The piston rod of a small pneumatic gripper needs a plain bearing between its seal and the room where it drives three levers.

- Rod: hardened steel, ground to 11.94 mm, sliding 4.8 mm at about 480 mm/s, up to four cycles a second. It is pushed in from the seal's side.
- Seat in the aluminium housing: 18 mm bore, 5 mm deep, ending at a shoulder with a 17 mm opening. The bearing also goes in from the seal's side.
- The rod seal, 12 × 20 mm, backs onto the bearing's near face.
- The levers stand 120° apart and nearly balance, so side load is small.
- Grease at assembly only; 5 to 60 °C.
- The bearing must not creep out of its seat.
- Yearly need: 3,000.

Short strokes under scant grease suit phosphor bronze on a hardened rod. The bush is turned, with seat and bore cut in one chucking so that they share an axis; the parted end is then faced.

It uses the full 5 mm of the seat. The outside is 18.04 mm, an interference of 0.04 mm, and the shoulder sets its depth. The bore is 12 mm before pressing. The fit closes it slightly, which uses part of the 0.06 mm of play on the rod.

The two ends differ. The leading end tapers by 0.2 mm over 0.6 mm, so the bush starts straight in the aluminium. The seal's end has a 0.3 mm chamfer in the bore to lead the rod in, and only 0.2 mm outside. Between them a flat ring is left for the seal to back onto.

The model, in CadQuery:

```python
"""Rod bush."""

import cadquery as cq

EDGE = 0.3  # usual chamfer
FINE_EDGE = 0.2
BUSH_D, BUSH_L, BUSH_PRESS = 18, 5, 0.04
BUSH_LEAD_L = 0.6
ROD_BORE_D = 12

inner, outer = ROD_BORE_D / 2, (BUSH_D + BUSH_PRESS) / 2

# (radius, height) corners, revolved about z
result = (
    cq.Workplane("XZ")
    .polyline([
        (inner + EDGE, 0), (outer - FINE_EDGE, 0), (outer, FINE_EDGE), (outer, BUSH_L - BUSH_LEAD_L), (outer - FINE_EDGE, BUSH_L),
        (inner + FINE_EDGE, BUSH_L), (inner, BUSH_L - FINE_EDGE), (inner, EDGE)])
    .close()
    .revolve(360, (0, 0, 0), (0, 1, 0))
)
```
